Folding arm that carries one rotor, a leg and a lamp; 15,000 a year. Datum in mm: hinge axis, x toward the motor, y toward the folded body, z from the hinge's lower cheek.
- Upper cheek at z 14.7, with a 0.5 washer below it.
- Steel hinge sleeve: 13.2 diameter, narrowing 0.65° a side, z 0.4 to 14.2. Its key is 4.6 wide to radius 8.1, at −20.4°, up to z 9.4.
- Motor: 20 mm base, underside at (140.5,0,10.3), tilted 3° toward +y. Three M2 screws on radius 7 at 0° and ±120°; wires leave at radius 7.2, 155°.
- Leg flange: 26.7 diameter, at z 1.9 under the motor. Screws on radius 9.4 at 180° and ±58°.
- Lamp: 12.4 × 7, back at x 151.1, z 2.6 to 9.6.
- A strip closes the underside from x 14.2 to 129, meeting at z 3.2.
- Three 1.3 and two 0.8 wires run from motor to hinge.
- Lift: 8.2 N.

The arm must be light, hide five wires and join five neighbours, so I mould it in PA6-GF30 as a channel that is open below. The core leaves downward, the wires are laid in, and then the strip closes the box.

The beam is about 11 mm wide, with 1.3 mm walls. Its weakest place is the neck beside the hinge, where no strip helps. Lift bends it there by 8.2 N × 126 mm = 1.03 N m. Over about 114 mm³ that is 9 MPa, low for this nylon.

At the hinge, a 15 mm hub leaves about 1 mm of plastic round the steel sleeve, with a slot for its key. The steel does the bearing and the hub only holds it. A window on the body side lets the wires out past the hub.

At the other end a round cup surrounds the motor. Its 1.5 mm deck is tilted 3°, so the motor sits flat without a wedge. Bosses below the deck take the leg's tapping screws, and a notch in the end frames the lamp.

CAD program (build123d, mm):

```python
"""Front left arm. z counts from the aircraft's floor: the hinge's lower cheek lies at 69.2."""

import math
from functools import cache
from build123d import *

DRAFT = 1.0
SMALL_PILOT = 1.4
FRONT_HINGE_Y = 71.5
ARM_LENGTH, FOLD, MOTOR_CANT = 140.5, 108.7, 3
FRONT_SPLAY = 4.3
FRONT_LUG_Z = 69.2
HINGE_GAP = 14.7
FRONT_BEAM = ((10, -6.8, 4.4, 66.1, 88.3), (30, -6.5, 4.8, 66.5, 88), (70, -4, 7, 67.3, 86.9), (103, -1.9, 8.6, 67.9, 86.1), (111, -1.7, 9, 68.1, 86), (120, -3, 9.6, 68.6, 83), (127, -6.5, 10.6, 69.2, 81.8), (136, -12, 12, 69.6, 81.6))
ROOT = ((19, -6), (11, -6, 20), (-7.7, -9, 7.6), (-7.7, 10.8, 8), (7.5, 10.8, 6), (12, 3.8, 1.5), (19, 3.8))
ROOT_ROOM = ((22, -4.6), (5.6, -4.6), (0, 0), (-4.6, 7.4), (-1.5, 9.6), (5.6, 9.5, 4), (11, 2.4), (22, 2.4))
ROOT_END, ROOT_PLAY, ROOT_ROOF, ARM_WALL = 14.2, 0.4, 1.6, 1.3
STRIP_END = 129
SEAT_D, SEAT_RIM, SEAT_DEPTH, DECK = 26.8, 2.5, 8.4, 1.5
LEG_SCREWS = (58, 180, -58)
LEG_SCREW_R = 9.4
LEG_BOSS = 1.6
LAMP_WIDTH = 12.4
LAMP_HEIGHT = 7
LAMP_SILL = 0.7
LAMP_BACK = 10.6
LAMP_FRAME = ((8, -8.6, 0), (13.2, -7.2, 1.2), (14.6, 0, 22), (13.2, 7.2, 1.2), (8, 8.6, 0))
FRONT = dict(hinge=FRONT_HINGE_Y, way=1, splay=FRONT_SPLAY, lug=FRONT_LUG_Z, seam=72.4, motor=79.5, beam=FRONT_BEAM, leg=(14, 0.4, 10.2, -7.4))
SHIM = 0.5
CAM_BASE = 1.6
CAM_LIFT = 1.5
CAM_RAMP = 17
CAM_PITCH = 120
SLEEVE_D = 13.2
SLEEVE_WALL = 0.75
ARM_HUB_D = 15
STOP_HEADING = 131
EAR_R = 7.2
EAR_WIDTH = 2.8
EAR_HEIGHT = 3.6
PRELOAD_ANGLE = (CAM_PITCH - FOLD) / 2
CAM_REST = CAM_LIFT * PRELOAD_ANGLE / CAM_RAMP
SLIDER_Z = CAM_BASE + CAM_LIFT + CAM_REST
BELL_D = 27
BASE_D = 20
MOTOR_SCREWS = (0, 120, -120)
MOTOR_SCREW_R = 7
LEAD_ANGLE = 155
LEAD_R = 7.2
WAY_BORE = 3.2


def point(u, v, level, axis):
    return Vector(*{"x": (level, u, v), "y": (u, level, v), "z": (u, v, level)}[axis])


def outline(corners, level, axis="z", inset=0.0):
    """A closed wire across an axis through corners (u, v) or (u, v, radius), moved inward by inset."""
    flat = [Vector(c[0], c[1]) for c in corners]
    hand = math.copysign(1, sum(a.cross(b).Z for a, b in zip(flat, flat[1:] + flat[:1])))
    runs = []
    for k, here in enumerate(flat):
        come, go = (here - flat[k - 1]).normalized(), (flat[(k + 1) % len(flat)] - here).normalized()
        here += Vector(-come.Y - go.Y, come.X + go.X) * (hand * inset / (1 + come.dot(go)))
        run = [here]
        if len(corners[k]) > 2 and corners[k][2]:
            radius = max(corners[k][2] - inset * math.copysign(1, hand * come.cross(go).Z), 0.1)
            half = math.acos(come.dot(go)) / 2
            reach = radius * math.tan(half)
            run = [here - come * reach, here + (go - come).normalized() * radius * (1 / math.cos(half) - 1), here + go * reach]
        runs.append([point(p.X, p.Y, level, axis) for p in run])
    edges = []
    for run, following in zip(runs, runs[1:] + runs[:1]):
        if len(run) > 1:
            edges.append(Edge.make_three_point_arc(*run))
        edges.append(Edge.make_line(run[-1], following[0]))
    return Wire(edges)


def drawn(corners, start, end, axis="z", draft=0.0, inset=0.0):
    """The outline extruded from start to end, narrowing by the draft angle."""
    first = outline(corners, start, axis, inset)
    if not draft:
        return Solid.extrude(Face(first), point(0, 0, end - start, axis))
    return Solid.make_loft([first, outline(corners, end, axis, inset + abs(end - start) * math.tan(math.radians(draft)))], ruled=True)


def oblong(u0, u1, v0, v1, radius=0.0):
    return [(u0, v0, radius), (u1, v0, radius), (u1, v1, radius), (u0, v1, radius)]


def peg(at, d, start, end, axis="z", draft=0.0):
    """A round of diameter d at start that narrows toward end by the draft angle."""
    base = Plane(point(*at, start, axis), z_dir=point(0, 0, end - start, axis))
    length = abs(end - start)
    return Solid.make_cone(d / 2, d / 2 - length * math.tan(math.radians(draft)), length, base) if draft else Solid.make_cylinder(d / 2, length, base)


def polar(radius, angle):
    return radius * math.cos(math.radians(angle)), radius * math.sin(math.radians(angle))


def curve(points, t):
    """The point at t on the quadratic spline that the points control."""
    k = max(min(int(t), len(points) - 3), 0)
    f = t - k
    return [(a * (1 - f) ** 2 + b * (1 + 2 * f - 2 * f * f) + c * f * f) / 2 for a, b, c in zip(*points[k:k + 3])]


def clamped(rows):
    """Control rows whose spline starts in the first row and ends in the last."""
    return [[2 * a - b for a, b in zip(rows[0], rows[1])], *rows[1:-1], [2 * a - b for a, b in zip(rows[-1], rows[-2])]]


def faired(rows, steps=2):
    return [curve(clamped(rows), k / steps) for k in range((len(rows) - 2) * steps + 1)]


EAR_TURN, EAR_TOP = -PRELOAD_ANGLE - CAM_PITCH / 2, SLIDER_Z + EAR_HEIGHT + CAM_LIFT


def ear_way(margin, low, high, draft=0.6):
    """A block out from the hinge axis; margin makes it the slot for the sleeve's key, or the plastic round that slot."""
    return drawn(oblong(0, EAR_R + margin, -EAR_WIDTH / 2 - margin, EAR_WIDTH / 2 + margin), low, high, draft=draft)


def stop_angle(arm):
    return STOP_HEADING - 90 + arm["splay"]


def ear_angle(arm):
    return stop_angle(arm) + EAR_TURN


def motor_seat(arm, hand=1):
    return Pos(ARM_LENGTH, 0, arm["motor"]) * Rot(-MOTOR_CANT * hand, 0, 0)


def beam(arm, side, wall=0.0):
    """The beam above (side 1) or below (-1) its seam; it reaches a little past the seam."""
    sections, foot = [], arm["seam"] - side * (1 + wall)
    for u, outer, inner, low, high in faired(arm["beam"], 3):
        edge = high if side > 0 else low
        lean, radius = abs(edge - foot) * math.tan(math.radians(2)), min(2.6, abs(edge - arm["seam"]) - 0.4)
        sections.append(outline([(outer, foot - side * wall), (inner, foot - side * wall), (inner - lean, edge, radius), (outer + lean, edge, radius)], u, "x", wall))
    return Solid.make_loft(sections)


def arm_side(corners):
    """A side outline (x, z) drawn right across the arm."""
    return drawn(corners, -30, 30, "y")


def lamp_notch(arm):
    top = arm["motor"] - SEAT_DEPTH + LAMP_SILL + LAMP_HEIGHT + 0.1
    return drawn([(-LAMP_WIDTH / 2 - 0.2, top - 14), (LAMP_WIDTH / 2 + 0.2, top - 14), (LAMP_WIDTH / 2 + 0.05, top, 2.2), (-LAMP_WIDTH / 2 - 0.05, top, 2.2)], ARM_LENGTH + LAMP_BACK - 0.1, ARM_LENGTH + 20, "x")


def lead_window(arm):
    return drawn([(-4, 7.2), (1.4, 8.2), (1.4, 14), (-11, 14), (-11, 8.4)], arm["lug"] - 1, arm["lug"] + 8.5, draft=DRAFT)


def sleeve_bore(arm):
    return peg((0, 0), SLEEVE_D + 0.09, arm["lug"] - 1, arm["lug"] + HINGE_GAP, draft=0.65)


def arm_rooms(arm):
    """What the core forms inside the arm."""
    lug, motor, at = arm["lug"], arm["motor"], (ARM_LENGTH, 0)
    roof, foot = lug + HINGE_GAP - SHIM - ROOT_ROOF, motor - SEAT_DEPTH
    ear = ear_way(0.2 + SLEEVE_WALL, lug - 1, lug + EAR_TOP + SLEEVE_WALL).rotate(Axis.Z, ear_angle(arm))
    root = drawn(ROOT_ROOM, lug - 1, roof, draft=0.6) - [peg((0, 0), ARM_HUB_D, lug - 2, roof + 1, draft=-0.7), ear_way(1.9, lug - 2, roof + 1, -0.7).rotate(Axis.Z, ear_angle(arm))]
    channel = beam(arm, 1, ARM_WALL) & arm_side([(ROOT_END + 0.6, arm["seam"] - 2), (ARM_LENGTH - 13.6, arm["seam"] - 2), (ARM_LENGTH - 14.2, 100), (ROOT_END + 4, 100), (ROOT_END + 1.2, roof)])
    cellar = peg(at, SEAT_D - 2.8, foot - 1, motor + 1, draft=DRAFT) - motor_seat(arm) * peg((0, 0), 40, -DECK, 9)
    cellar -= [peg((ARM_LENGTH + x, y), 4, foot + LEG_BOSS, motor, draft=-DRAFT) for x, y in (polar(LEG_SCREW_R, a) for a in LEG_SCREWS)]
    cellar -= [drawn(oblong(LEG_SCREW_R, 14, -1.2, 1.2), foot + LEG_BOSS, motor, draft=-DRAFT).rotate(Axis.Z, a).translate((ARM_LENGTH, 0, 0)) for a in LEG_SCREWS]
    passage = drawn(oblong(ARM_LENGTH - 17, ARM_LENGTH - 8, 2.8, 7), foot - 1, motor - DECK - 0.4, draft=DRAFT)
    pilots = [peg((ARM_LENGTH + x, y), SMALL_PILOT, foot, foot + LEG_BOSS + 4.8) for x, y in (polar(LEG_SCREW_R, a) for a in LEG_SCREWS)]
    return [sleeve_bore(arm), ear, root, channel, cellar, passage, *pilots, lead_window(arm), lamp_notch(arm)]


def arm_part(arm):
    lug, seam, motor, at = arm["lug"], arm["seam"], arm["motor"], (ARM_LENGTH, 0)
    top, foot = lug + HINGE_GAP - SHIM, motor - SEAT_DEPTH
    frame = [(ARM_LENGTH + x, y, r) for x, y, r in LAMP_FRAME]
    brow = drawn([(-9.6, foot - 1), (9.6, foot - 1), (8.4, motor + 0.5, 4), (-8.4, motor + 0.5, 4)], ARM_LENGTH, ARM_LENGTH + 20, "x")
    with BuildPart() as part:
        add(beam(arm, 1) & arm_side([(ROOT_END - 0.4, seam), (150, seam), (150, 100), (ROOT_END + 6, 100), (ROOT_END - 0.1, top)]))
        add(beam(arm, -1) & arm_side([(STRIP_END + 1, 0), (150, 0), (150, seam), (STRIP_END, seam)]) & arm_side(oblong(0, 150, foot + 0.05, 100)))
        add(drawn(ROOT, seam, top, draft=0.6))
        if seam > lug + ROOT_PLAY:
            add(drawn(ROOT, seam, lug + ROOT_PLAY, draft=0.7) & arm_side(oblong(-20, ROOT_END - 0.1, 0, 100)))
        add([peg(at, SEAT_D, seam, motor + 5, draft=DRAFT), peg(at, SEAT_D, seam, foot, draft=DRAFT)])
        add([drawn(frame, seam, motor + 1, draft=DRAFT) & brow, drawn(frame, seam, foot, draft=DRAFT)])
        add(motor_seat(arm) * peg((0, 0), BELL_D + 1.6, SEAT_RIM, 14, draft=-25), mode=Mode.SUBTRACT)
        add(peg(at, BASE_D + 0.6, motor - 1, motor + 6, draft=-DRAFT) & motor_seat(arm) * peg((0, 0), 40, 0, 9), mode=Mode.SUBTRACT)
        add(arm_rooms(arm), mode=Mode.SUBTRACT)
        holes = [((0, 0), 7), (polar(LEAD_R, LEAD_ANGLE), WAY_BORE + 0.3), *((polar(MOTOR_SCREW_R, a), 2.4) for a in MOTOR_SCREWS)]
        add([peg((ARM_LENGTH + x, y - 0.04), d, motor - 2.4, motor + 1) for (x, y), d in holes], mode=Mode.SUBTRACT)
    return part.part


@cache
def make_front_left_arm():
    return arm_part(FRONT)


result = make_front_left_arm()
```
